This is the body of a robot's wrist joint; it holds gear, motor, brake and electronics. A side port fixes it to the link before it, and the next link turns on the gear's output. Heights are from the port's axis, up toward the lid. The gear unit, 70 mm across, comes from below and seats at -23.7 on eight M3 screws on a 64 mm circle. The 50 mm stator is bonded in from -18.5 to -4.5. A brake solenoid with an M5 nose stands at +14, 19.5 mm behind the joint's axis. The circuit board lies at +19 on three M3 posts at 29.5 mm radius, which stand at +4. The lid's rim slants from +13.5 at the back to +39 over the port. The neighbour's 66 mm spigot enters the port beyond a shoulder 45 mm out, with eight radial M3 screws 3.3 mm past it. A 3 mm key pin stands out of the spigot level with these screws, on the side toward the gear's end, and the arm's wires come in through the port. Angles run anticlockwise from the port, seen from the lid: the gear's screws start at 30°, its 3 mm locating pin stands 2 mm up on their circle at 277.5°, the output encoder's plug passes up at 97.5°, 31.2 mm out, the motor's plug at 260°, and the posts stand at 60, 180 and 300°. Peak torque is 28 N m. We need 12,000 a year.

At 12,000 a year with this many hollows, I die-cast it in A380 and machine only the seats, holes and output end. Three slides form the inside, from the gear's end, the lid's end and the port, and the cast walls inside draft toward them.

The barrel is 75 mm across, which leaves 2.5 mm round the gear's bore; above the deck the wall tapers from 2.9 to 2.1 mm. A 3 mm deck divides motor from electronics, and the posts stand on ribs at its edge. A cast arm rises 10 mm from it to hold the solenoid, so the brake's blow goes into the housing and not the board. The deck has a window 13 mm wide for the motor's plug.

The port's collar is 72 mm across over a 66 mm bore, with countersunk holes so that no head stands out. At 28 N m each gear screw sees 28/(8 × 0.032) = 109 N. The rim's low back leaves the board's edge open to the hand. The outside is powder coated.

CAD program (CadQuery, mm):

```python
"""Small housing."""

from math import cos, pi, radians, sin, tan

import cadquery as cq

LEAD = 0.4  # lead-in chamfer
BOND = 0.04  # play of a bonded seat
KEY_D = 3
KEY_PLAY = 0.1
DRAFT = 1.5
CLEAR = {2: 2.4, 3: 3.4, 4: 4.5, 5: 5.5, 6: 6.6, 8: 9}  # clearance holes
TORX_CONE = 6.3

r = 37.5  # housing
face = -46.7  # housing's output end
neck = 45  # port's shoulder
seam = 8  # shoulder to the neighbour, under the band
gap = 0.4  # collar's end to the neighbour
band = 1
mouth = (13.5, 33.5, 39)  # height of the slanted mouth at the back, on the axis and over the port
crown = 60
post_r, post_angles = 29.5, (60, 180, 300)
wall, window = 2, (15, -7, 25)
spigot_r, spigot = 33, 8
seam_m, seam_n, seam_at, seam_head = 3, 8, 3.3, TORX_CONE
gear_r, ring_h, rim_h, plate_h, ledge_h = 35, 13, 2.5, 4, 6
gear_m, gear_pcr, gear_n = 3, 32, 8
rotor_r = 8
stator_r, coil_h, stator_rim = 25, 4, 1.6
deck, deck_h, pulpit_back = 4, 3, 25.8
star_tip = 22
pin_at = 19.5
reader_angle, motor_angle = 97.5, 260

BLEND = 6  # how far the port's blend runs down the housing
BRIGHT_EDGE = 0.3  # the turned chamfer beside each band
SLIDE_RING = 0.5
POST_STUD = 6
LINING_H, STAR_H = 0.8, 1.5
MOTOR_WINDOW_W, MOTOR_WINDOW_IN, MOTOR_WINDOW_OUT = 13, 9, 5.5  # from the stator's rim
PULPIT_H, PULPIT_W, PULPIT_CLEAR = 10, 11, 1  # the cast arm that guides the brake pin over the star
SOLENOID_NOSE = 6
SOLENOID_ANGLE = 180
READER_HOLE = 6.5
CORE_DRAFT, STOCK, LEDGE_WEB = 1.3, 0.5, 3.5

ledge = face + 0.5 + gear_m + ring_h + rim_h + plate_h
ceiling = deck - deck_h
stack_top = ceiling - 1.5 - coil_h
star_top = deck + 1 + LINING_H + STAR_H
pulpit = deck + PULPIT_H
gear_angles = [reader_angle + (k + 0.5) * 360 / gear_n for k in range(gear_n)]
pin_angle = reader_angle + 180
reader_hole_at = gear_pcr - 0.8
collar_r = r - band - SLIDE_RING
collar_end = seam - gap

port = cq.Location((neck, 0, 0), (0, 1, 0), 90)


def polar(r, angle):
    return (r * cos(radians(angle)), r * sin(radians(angle)))


def radial(r, angle, z):
    """A place on a barrel about z, with its own z pointing outward."""
    return cq.Location((0, 0, 0), (0, 0, 1), angle) * cq.Location((r, 0, z), (0, 1, 0), 90)


def spaced(count, start=0):
    return [start + 360 * k / count for k in range(count)]


def lean(depth, angle=DRAFT):
    return abs(depth) * tan(radians(angle))


def turned(corners):
    """A round piece from the corners (r, z) of half its section. A third number rounds the corner."""
    points = [corner[:2] for corner in corners]
    section = cq.Sketch().polygon(points + points[:1])
    for x, z, *radius in corners:
        if radius:
            section = section.reset().vertices(cq.selectors.NearestToPointSelector((x, z, 0))).fillet(radius[0])
    return cq.Workplane("XZ").placeSketch(section.reset()).revolve(360, (0, 0, 0), (0, 1, 0))


def drafted(at, angle, z, length, width, height, draft, radius=0):
    """A block on the radius at an angle, which widens by its draft from z on."""

    def section(grow):
        sketch = cq.Sketch().rect(length + 2 * grow, width + 2 * grow)
        return sketch.vertices().fillet(radius + grow).reset() if radius else sketch

    end = section(lean(height, draft)).moved(cq.Location((0, 0, height)))
    block = cq.Workplane("XY", origin=(at, 0, z)).placeSketch(section(0), end).loft()
    return block.rotate((0, 0, 0), (0, 0, 1), angle)


def drilled(places, z, diameter, depth):
    """Round holes from z, upward or, if the depth is negative, downward."""
    return cq.Workplane("XY", origin=(0, 0, z)).pushPoints(places).circle(diameter / 2).extrude(depth)


def below_mouth(reach=100):
    """All that lies under the housing's slanted, curved mouth."""
    back, middle, front = mouth
    arc = cq.Edge.makeThreePointArc(cq.Vector(-r, back), cq.Vector(0, middle), cq.Vector(r, front))
    center = arc.arcCenter()
    return cq.Workplane("XZ").center(center.x, center.y).circle(arc.radius()).extrude(reach, both=True)


def port_blend():
    """The side port: round at its shoulder, it flows into the barrel along an oval that reaches half way round."""
    sunk = r - 0.1
    rails = []
    for angle in map(radians, spaced(48)):
        wrap = 0.98 * pi / 2 * sin(angle)
        z = (r + 1 + BLEND / 2) * cos(angle) - BLEND / 2 * cos(angle) ** 2
        root = cq.Vector(sunk * cos(wrap), sunk * sin(wrap), z)
        rim = cq.Vector(0, root.y, root.z).normalized()
        knee = rim * sunk + cq.Vector(sunk * (1 - rim.y * sin(wrap)) / cos(wrap), 0, 0)
        rails.append((rim * r + cq.Vector(neck, 0, 0), knee, root))

    def hoop(points):
        return cq.Edge.makeSpline(points, periodic=True, parameters=[float(k) for k in range(len(points) + 1)])

    hoops = []
    for t in (k / 8 for k in range(9)):
        shares = ((1 - t) ** 2, 3 * t * (1 - t), t**2)
        hoops.append(hoop([(a * shares[0] + b * shares[1] + c * shares[2]) * (1 / sum(shares)) for a, b, c in rails]))
    heart = hoop([cq.Vector(-10, a.y / 4, a.z / 4) for a, _, _ in rails])
    wires = [cq.Wire.assembleEdges([edge]) for edge in hoops]
    skin = [side for side in cq.Solid.makeLoft(wires).Faces() if side.geomType() != "PLANE"]
    shell = cq.Shell.makeShell([
        cq.Face.makeFromWires(wires[0]),
        *skin,
        cq.Face.makeRuledSurface(hoops[-1], heart),
        cq.Face.makeFromWires(cq.Wire.assembleEdges([heart])),
    ])
    return cq.Workplane(obj=cq.Solid.makeSolid(shell).fix())


def housing_skin():
    barrel = cq.Workplane("XY", origin=(0, 0, face)).circle(r).extrude(crown + 10 - face)
    return barrel.rotate((0, 0, 0), (0, 0, 1), 180).intersect(below_mouth()).union(port_blend())


def collar_bore():
    """The seat for a neighbour's spigot, H7, and the slot for the spigot's key pin."""
    seat = turned([
        (0, collar_end - spigot),
        (spigot_r, collar_end - spigot),
        (spigot_r, collar_end - LEAD),
        (spigot_r + 2 * LEAD, collar_end + LEAD),
        (0, collar_end + LEAD),
    ])
    key_slot_depth = collar_end - seam_at + KEY_D / 2 + 0.5
    key_slot = cq.Workplane("XY", origin=((spigot_r + collar_r) / 2, 0, collar_end)).box(
        6, KEY_D + KEY_PLAY, 2 * key_slot_depth
    )
    return seat.union(key_slot)


def collar_core(depth):
    """The drafted core that a slide draws out of a collar; depth is measured behind the shoulder."""
    end, core_r = collar_end + STOCK, spigot_r - STOCK
    step = end - spigot
    return turned([
        (0, -depth),
        (core_r - 0.5 - lean(depth + step, CORE_DRAFT), -depth),
        (core_r - 0.5, step),
        (core_r - lean(spigot), step),
        (core_r, end),
        (core_r + 0.1, end + 2),
        (0, end + 2),
    ])


def seam_hole():
    head, shank = seam_head / 2, CLEAR[seam_m] / 2
    return turned([(0, -5), (shank, -5), (shank, shank - head), (head + 0.1, 0.1), (head + 0.1, 0.5), (0, 0.5)])


def gear_bore():
    """The machined seats of gear and stator."""
    gear, stator = gear_r + 0.015, stator_r + BOND / 2
    return turned([
        (0, face),
        (gear_r + LEAD, face),
        (gear, face + LEAD),
        (gear, ledge),
        (stator + LEAD, ledge),
        (stator, ledge + LEAD),
        (stator, stack_top),
        (0, stack_top),
    ])


def bright_edge():
    """The chamfer round the output end, drawn on at both ends."""
    return turned([
        (r - 2 * BRIGHT_EDGE, face - BRIGHT_EDGE),
        (r + BRIGHT_EDGE, face - BRIGHT_EDGE),
        (r + BRIGHT_EDGE / 2, face + 1.5 * BRIGHT_EDGE),
    ])


def motor_room():
    """What the slide on the output side cores out; its blade passes the deck to form the pulpit's underside."""
    gear, stator, coil, root = gear_r - 0.3, stator_r - 0.3, stator_r - stator_rim + 0.8, ceiling - 1.5
    inner, outer = pin_at - PULPIT_W / 2 - 0.5, star_tip + PULPIT_CLEAR + 0.2
    room = turned([
        (0, face - 2),
        (gear, face - 2),
        (gear - lean(ledge - face + 2, CORE_DRAFT), ledge - STOCK),
        (stator, ledge - STOCK),
        (stator - lean(stack_top - ledge, CORE_DRAFT), stack_top - STOCK),
        (coil - 0.1, stack_top - STOCK),
        (coil - 0.4, ceiling, 1),
        (rotor_r + 2, ceiling),
        (rotor_r + 1.7, deck + 1),
        (0, deck + 1),
    ])
    blade = drafted(
        (inner + outer) / 2, SOLENOID_ANGLE, root,
        outer - inner, PULPIT_W + 3.5, star_top + PULPIT_CLEAR - root, -3, 1.5,
    )
    return room.union(blade)


def pulpit_section(grow=0):
    nose = pin_at - 4.5
    return (
        cq.Sketch()
        .push([((nose + pulpit_back) / 2, 0)])
        .rect(pulpit_back - nose + 2 * grow, PULPIT_W + 2 * grow)
        .reset()
        .vertices("<X")
        .fillet(4 + grow)
        .reset()
        .vertices(">X")
        .fillet(1.5 + grow)
        .reset()
    )


def lid_room():
    """What the slide on the lid's side cores out: the room over the deck with its pulpit, and the gallery round the stator between the posts' ribs."""
    floor, top = ledge + LEDGE_WEB, mouth[2] + 3
    side, tube = r - wall, stator_r + 2.4
    room = turned([
        (0, deck),
        (tube, deck, 1),
        (tube + lean(deck - floor, 2), floor, 0.8),
        (side - lean(top - floor, CORE_DRAFT), floor, 0.8),
        (side, top),
        (0, top),
    ])
    for angle in post_angles:
        room = room.cut(drafted(post_r, angle, deck, 20, 6, floor - deck - 1, 1))
    for angle in gear_angles:  # pads for the gear's screws
        room = room.cut(drafted(gear_pcr, angle, ledge + ledge_h, 16, gear_m + 2, -ledge_h, 3))
    # the motor's plug passes straight up through the deck
    room = room.union(drafted(
        stator_r + (MOTOR_WINDOW_OUT - MOTOR_WINDOW_IN) / 2, motor_angle, stack_top + 0.8,
        MOTOR_WINDOW_IN + MOTOR_WINDOW_OUT, MOTOR_WINDOW_W, deck - stack_top, 3, 1,
    ))
    depth = PULPIT_H + 1
    arm = (
        cq.Workplane("XY", origin=(0, 0, pulpit))
        .placeSketch(pulpit_section(), pulpit_section(lean(depth)).moved(cq.Location((0, 0, -depth))))
        .loft()
        .rotate((0, 0, 0), (0, 0, 1), SOLENOID_ANGLE)
    )
    return room.cut(arm)


def port_room():
    """What the port's slide cores out: a pocket down to the barrel, and the cable window through it."""
    width, low, high = window
    depth = wall + 5
    grow = 2 * lean(depth, 3)
    pocket = cq.Workplane(obj=collar_core(neck).val().moved(port)).cut(
        cq.Workplane("XY").circle(r).extrude(2 * r, both=True)
    )
    cable_window = (
        cq.Workplane("YZ", origin=(r - wall - 4, 0, (low + high) / 2))
        .slot2D(high - low, width, 90)
        .workplane(offset=depth)
        .slot2D(high - low + grow, width + grow, 90)
        .loft()
    )
    return pocket.union(cable_window)


def housing_casting():
    # the ring under a band, standing on its shoulder
    collar = cq.Workplane("YZ", origin=(neck, 0, 0)).circle(collar_r).extrude(collar_end)
    return housing_skin().union(collar).cut(motor_room()).cut(lid_room()).cut(port_room())


case = housing_casting().cut(gear_bore()).cut(bright_edge())
case = case.cut(cq.Workplane(obj=collar_bore().val().moved(port)))

screw = seam_hole().val()
for angle in spaced(seam_n, 180 / seam_n):
    case = case.cut(cq.Workplane(obj=screw.moved(port * radial(collar_r - 0.1, angle, seam_at))))

case = (
    case.cut(drilled([polar(gear_pcr, angle) for angle in gear_angles], ledge, gear_m, ledge_h + gear_m - 1))
    .cut(drilled([polar(reader_hole_at, reader_angle)], ledge, READER_HOLE, deck - ledge))  # passes the reader's plug
    .cut(drilled([polar(gear_pcr, pin_angle)], ledge, KEY_D + KEY_PLAY, LEDGE_WEB + 2))
    .cut(drilled([polar(post_r, angle) for angle in post_angles], deck, 3, -(POST_STUD + 1.5)))
    .cut(drilled([polar(pin_at, SOLENOID_ANGLE)], pulpit, 5, -SOLENOID_NOSE))
)

result = case
```
